One of two jaws that grip plastic runners, 3 to 10 mm thick. It swings 22 degrees on a hardened 3 mm pin in a slot 10.4 mm wide. When shut, its gripping face lies on the gripper's centreline, 5.5 mm from the pivot, and reaches 34 mm below it. Its upper end is driven by a pressed-in 3 mm pin, 16 mm from the pivot and straight above it when the jaw is open; two links hang on that pin with 7 mm between them. The jaw presses with up to 74 N, and the runner is pulled both downwards and sideways along the pivot's direction. 400 a year.

The outline is flat, so I laser-cut it from C45, 10 mm thick, which leaves 0.4 mm in the slot. 16 mm below the pivot the finger is 6.2 mm wide; 74 N at its tip, 18 mm further down, gives about 21 MPa there.

The links fix the tail. I mill it from both sides to 6.8 mm, starting 10.5 mm above the pivot, so each link has 0.1 mm of play. The pivot hole is reamed to 3.03 mm to turn freely, the tail hole to 2.98 to hold its pin.

Four teeth at 3 mm pitch, 0.9 deep, stop the runner slipping down. Four grooves milled along the finger cut them crosswise, so they also hold against the sideways pull. Only the teeth are induction hardened: they wear, and the reamed holes keep their size.

CAD program (CadQuery, mm):

```python
"""Counter jaw."""

import math
import cadquery as cq


def polar(r, angle, about=(0, 0)):
    return about[0] + r * math.cos(math.radians(angle)), about[1] + r * math.sin(math.radians(angle))


JAW_X, JAW_T, JAW_L, JAW_OPEN, JAW_TAIL, JAW_HUB, JAW_STEP = 5.5, 10, 34, 22, 16, 4.2, 10.5
TOOTH_PITCH, TOOTH_H, TEETH, TOOTH_ROWS = 3, 0.9, 4, (2, 4, 6, 8)  # cut both ways, so that they hold along the pivot too
TOGGLE_T = 1.5
TOGGLE_R = 3
TOGGLE_PIN = 3
TONGUE = 3.6
TOGGLE_PLAY = 0.1
PIN_LEAD = 0.2
TAIL = polar(JAW_TAIL, 90 - JAW_OPEN)


def jaw_outline():
    """Drawn shut, about its pivot: the tail, the hub, and the finger with its teeth."""
    teeth = [(-JAW_X + TOOTH_H * (k % 2), -JAW_L + TOOTH_PITCH / 2 * k) for k in range(2 * TEETH + 1)]
    tail = [polar(s * (TOGGLE_R - 0.2), -JAW_OPEN, TAIL) for s in (1, -1)]
    points = [(-JAW_HUB + 0.2, 0), (-JAW_HUB + 0.2, -19), *teeth[::-1], (-JAW_X + 4, -JAW_L), (JAW_HUB - 2, -16), (JAW_HUB - 0.2, 0), *tail]
    return (
        cq.Sketch()
        .polygon([*points, points[0]])
        .push([(0, 0)])
        .circle(JAW_HUB)
        .reset()
        .push([TAIL])
        .circle(TOGGLE_R)
        .reset()
        .clean()
    )


width = TONGUE + 2 * (TOGGLE_T + TOGGLE_PLAY)
step = (JAW_T - width) / 2

jaw = cq.Workplane("XY").placeSketch(jaw_outline()).extrude(JAW_T)

for z in (0, JAW_T - step):
    jaw = jaw.cut(cq.Workplane("XY", origin=(-10, JAW_STEP, z)).box(25, 25 - JAW_STEP, step, centered=False))

for z in TOOTH_ROWS:
    groove = (
        cq.Workplane("XZ", origin=(0, -JAW_L, 0))
        .polyline([(-JAW_X, z - TOOTH_H), (-JAW_X + TOOTH_H, z), (-JAW_X, z + TOOTH_H)])
        .close()
        .extrude(-JAW_L / 2)
    )
    jaw = jaw.cut(groove)

for at, top, d in (((0, 0), JAW_T, TOGGLE_PIN + 0.03), (TAIL, JAW_T - step, TOGGLE_PIN - 0.02)):
    jaw = (
        jaw.copyWorkplane(cq.Workplane("XY", origin=(0, 0, top)))
        .pushPoints([at])
        .cskHole(d, d + 2 * PIN_LEAD, 90)
    )

result = jaw
```
